In a robot's wrist, the drive to the tool turns two right-angled corners at equal speed. Four identical gears do this. All distances are from the point where the shafts' axes cross.

- Shafts: Ø15, ground to 14.98 under the gear, with a 5 × 5 key. A shim face at 29 mm and a circlip at 15 mm hold the gear between them.
- The gear must slide on and off by hand.
- One of them enters the wrist already on its shaft, through a bearing of 45 mm bore.
- Another's hub turns inside the end of a hollow shaft, which has a bore of Ø28 and reaches to 26 mm.
- Torque: 18 N m peak, reversing; 44 N m for a moment in an emergency stop.
- Speed 2,100 rpm, in grease, with 0.12 mm of backlash a pair.
- Quantity: 2,400 a year.

The 45 mm bore limits the diameter, so I want the strongest teeth that fit inside it. Module 2.5 with 17 teeth gives a pitch diameter of 42.5 mm. The tips are turned down to Ø43 and pass the bearing with 1 mm a side.

On a 45° cone, 17 teeth behave like 17 × √2 = 24, so they are not undercut. The teeth are short, 0.8 module above the pitch cone, with fully rounded roots. Their face is 10 mm, a third of the 30 mm cone; more would only add weak, thin ends.

At the middle of the face, 18 N m gives 18 / 0.0177 = 1.0 kN. That calls for case-hardened 16MnCr5. I estimate 950 MPa on the flanks, still to be tested.

The pitch line runs at 4.7 m/s, where straight teeth are acceptable. They are milled from a turned blank. The bore is ground after hardening, and the Ø26 hub leaves 3.2 mm over the keyway. The wall is thinnest at the front, where two tooth gaps come within 2.5 mm of the keyway, and a thicker hub would not help there. The test must therefore also load the gear to 44 N m, both ways.

CAD program (build123d, mm):

```python
"""Twist mitre gear."""

import math
from typing import NamedTuple
from build123d import *

FLOOR = Location()
DRAFT = 1.5
BREAK = 0.5  # chamfer on turned pieces
CIRCLIP = {15: (14.3, 1, 3.6, 2.2, 1.7, 3.4, 3.4), 35: (33, 1.5, 5.6, 3.9, 2.5, 4.6, 4.6)}  # DIN 471 by shaft: groove, thickness, lug, back, plier hole, lug width, gap
GASKET_GAP = 1.2


class Key(NamedTuple):
    """A DIN 6885 parallel key on its shaft."""
    shaft: int
    w: int
    h: int
    in_shaft: float
    in_hub: float


SMALL_KEY = Key(15, 5, 5, 3, 2.3)
BOX_Y = -383
BACKLASH = 0.06


class Mitre(NamedTuple):
    """A straight mitre gear with stub teeth; the apex is at the origin and the gear lies under it."""
    module: float
    teeth: int
    face: float
    key: Key
    front: float
    back: float
    hub: float
    outside: float  # the tips are turned down to this, to pass the bore that the gear goes in by


TWIST_MITRE = Mitre(2.5, 17, 10, SMALL_KEY, 15, 29, 26, 43)  # estimated 950 MPa on the flanks at 18 N m, 1500 at 44 N m
WAY = {"+X": (1, 0, 0), "-X": (-1, 0, 0), "+Y": (0, 1, 0), "-Y": (0, -1, 0), "+Z": (0, 0, 1), "-Z": (0, 0, -1)}


def facing(side, at=(0, 0, 0), x=None):
    """A plane through at that looks toward side."""
    return Plane(origin=at, x_dir=WAY[x or ("+Y" if side[1] == "X" else "+X")], z_dir=WAY[side])


def on(side, level, points):
    """Points (y, z), (x, z) or (x, y) on the face that lies at level across side."""
    return [{"X": (level, u, v), "Y": (u, level, v), "Z": (u, v, level)}[side[1]] for u, v in points]


def oblong(u0, u1, v0, v1, r=0):
    return [(u0, v0, r), (u1, v0, r), (u1, v1, r), (u0, v1, r)]


def outline(points):
    """A face in XY through corners (x, y) or (x, y, radius)."""
    clockwise = sum(a[0] * b[1] - a[1] * b[0] for a, b in zip(points, [*points[1:], points[0]])) < 0
    points = points[::-1] if clockwise else points
    corners, runs = [Vector(p[0], p[1]) for p in points], []
    for k, (p, here) in enumerate(zip(points, corners)):
        a, b = (corners[k - 1] - here).normalized(), (corners[(k + 1) % len(corners)] - here).normalized()
        r, half = p[2] if len(p) > 2 else 0, math.radians(a.get_angle(b)) / 2
        runs.append([here + a * (r / math.tan(half)), here + (a + b).normalized() * (r / math.sin(half) - r), here + b * (r / math.tan(half))] if r else [here])
    edges = []
    for run, following in zip(runs, runs[1:] + runs[:1]):
        edges += [Edge.make_three_point_arc(*run)] if len(run) > 1 else []
        edges += [Edge.make_line(run[-1], following[0])] if (run[-1] - following[0]).length > 1e-6 else []
    return Face(Wire(edges))


def pad(sketch, plane, height, draft=DRAFT, edge=0):
    """A drafted pad that stands on plane, with its far edge rounded."""
    face = sketch if isinstance(sketch, Face) else outline(sketch)
    solid = Solid.extrude_taper(face, (0, 0, height), draft) if draft else Solid.extrude(face, (0, 0, height))
    return plane.location * (solid.fillet(edge, solid.faces().sort_by(Axis.Z)[-1].edges()) if edge else solid)


def steps(lands, inside=False, chamfer=BREAK):
    """One flank of a turned section from lands (diameter, from, to) in rising order, its outer corners chamfered."""
    way, points = -1 if inside else 1, []
    for k, (d, low, high) in enumerate(lands):
        for z, other, inward in ((low, k - 1, 1), (high, k + 1, -1)):
            proud = not 0 <= other < len(lands) or way * (d - lands[other][0]) > 2 * chamfer
            corner = [(d / 2 - way * chamfer, z), (d / 2, z + inward * chamfer)] if proud and d and chamfer else [(d / 2, z)]
            points += corner[::inward]
    return points


class Round(NamedTuple):
    """A turned piece along z: its two flanks as (radius, z) in rising order, circlip grooves (shaft, from), and grooves in its bore (diameter, from, width)."""
    outside: list
    inside: list = ()
    grooves: list = ()
    recesses: list = ()

    def sketch(self):
        inside = self.inside or [(0, self.outside[0][1]), (0, self.outside[-1][1])]
        face = outline(list(dict.fromkeys([*self.outside, *inside[::-1]])))
        for d, z in self.grooves:
            face -= outline(oblong(CIRCLIP[d][0] / 2, d / 2 + 1, z, z + CIRCLIP[d][1] + 0.1))
        for d, z, width in self.recesses:
            face -= outline(oblong(0, d / 2, z, z + width))
        return Plane.XZ * face


def keyway(key, low, high):
    return pad(oblong(0, key.shaft / 2 + key.in_hub, -key.w / 2, key.w / 2), Plane.XY.offset(low - 1), high - low + 2, 0)


def half_tooth(r, pitch_r, teeth, backlash=BACKLASH, helix=0):
    """Half the angle that an involute tooth of 20 degrees fills at radius r."""
    involute, pressure = lambda a: math.tan(a) - a, math.atan(math.tan(math.radians(20)) / math.cos(math.radians(helix)))
    return math.pi / (2 * teeth) - backlash / (2 * pitch_r) + involute(pressure) - involute(math.acos(min(pitch_r * math.cos(pressure) / r, 1)))


MITRE_TIP, MITRE_FLANK, MITRE_ROOT = 0.8, 0.65, 1.1  # modules from the pitch cone: to the tip, to the flank's foot, to the bottom of the fully rounded root


def mitre_point(gear, height, small=False):
    """(radius, z) at height over the pitch cone, at the large or the small end of the teeth."""
    r = gear.module * gear.teeth / 2
    size = 1 - small * gear.face / (r * math.sqrt(2))
    return size * (r + height / math.sqrt(2)), size * (height / math.sqrt(2) - r)


def mitre_gap(gear):
    """The gap on +x at the large end, as flank, root and flank; all its lines run to the apex."""
    cone, flank = gear.module * gear.teeth / math.sqrt(2), []
    for height in (-MITRE_FLANK, -0.35, 0, 0.5, MITRE_TIP + 0.2):
        r, z = mitre_point(gear, height * gear.module)
        angle = math.pi / gear.teeth - math.sqrt(2) * half_tooth(cone + height * gear.module, cone, gear.teeth * math.sqrt(2))
        point = Vector(r * math.cos(angle), r * math.sin(angle), z)
        flank.append(point * (cone * math.sqrt(2) / (point.X - point.Z)))
    other, (r, z) = [Vector(p.X, -p.Y, p.Z) for p in flank], mitre_point(gear, -MITRE_ROOT * gear.module)
    return [Edge.make_spline(other[::-1]), Edge.make_three_point_arc(other[0], (r, 0, z), flank[0]), Edge.make_spline(flank)]


def mitre_blank(gear):
    tip, under = MITRE_TIP * gear.module, -MITRE_ROOT * gear.module - 0.8
    heel, toe = mitre_point(gear, under), mitre_point(gear, under, True)
    waist = min(heel[1] - 1, (heel[1] - gear.back) / 2 + 2)
    r, crown = gear.outside / 2, mitre_point(gear, tip)
    outside = [(gear.hub / 2 - BREAK, -gear.back), (gear.hub / 2, BREAK - gear.back), (gear.hub / 2, waist), (heel[0], waist), heel,
               (r, heel[1] + r - heel[0]), (r, crown[1] * r / crown[0]), mitre_point(gear, tip, True)]
    dish = [(toe[0], -gear.front)] if -gear.front < toe[1] else []
    start = toe if dish else mitre_point(gear, under + (-gear.front - toe[1]) * math.sqrt(2) * mitre_point(gear, 0)[0] / mitre_point(gear, 0, True)[0], True)
    return Round(outside, [*steps([(gear.key.shaft, -gear.back, -gear.front)], True, 0.3), *dish, start, outside[-1]])


PLATE_Y = BOX_Y - GASKET_GAP


def at(frame, side, point=(0, 0, 0), x=None):
    return frame * facing(side, point, x).location


def heads(frame, side, level, points):
    return [at(frame, side, p) for p in on(side, level, points)]


inside = lambda points: heads(FLOOR, "+Y", PLATE_Y, points)
size = TWIST_MITRE

edges = mitre_gap(size)
gap = Wire([*edges, Edge.make_line(edges[-1] @ 1, edges[0] @ 0)])
small = 1 - (size.face + 1.5) * math.sqrt(2) / (size.module * size.teeth)
cutter = Solid.make_loft([gap.scale(k, about=(0, 0, 0)) for k in (small, 1.03)], ruled=True)
with BuildPart() as gear:
    revolve(mitre_blank(size).sketch(), Axis.Z)
    with PolarLocations(0, size.teeth, 180 / size.teeth):
        add(cutter, mode=Mode.SUBTRACT)
    add(keyway(size.key, -size.back, -size.front), mode=Mode.SUBTRACT)

result = gear.part
```
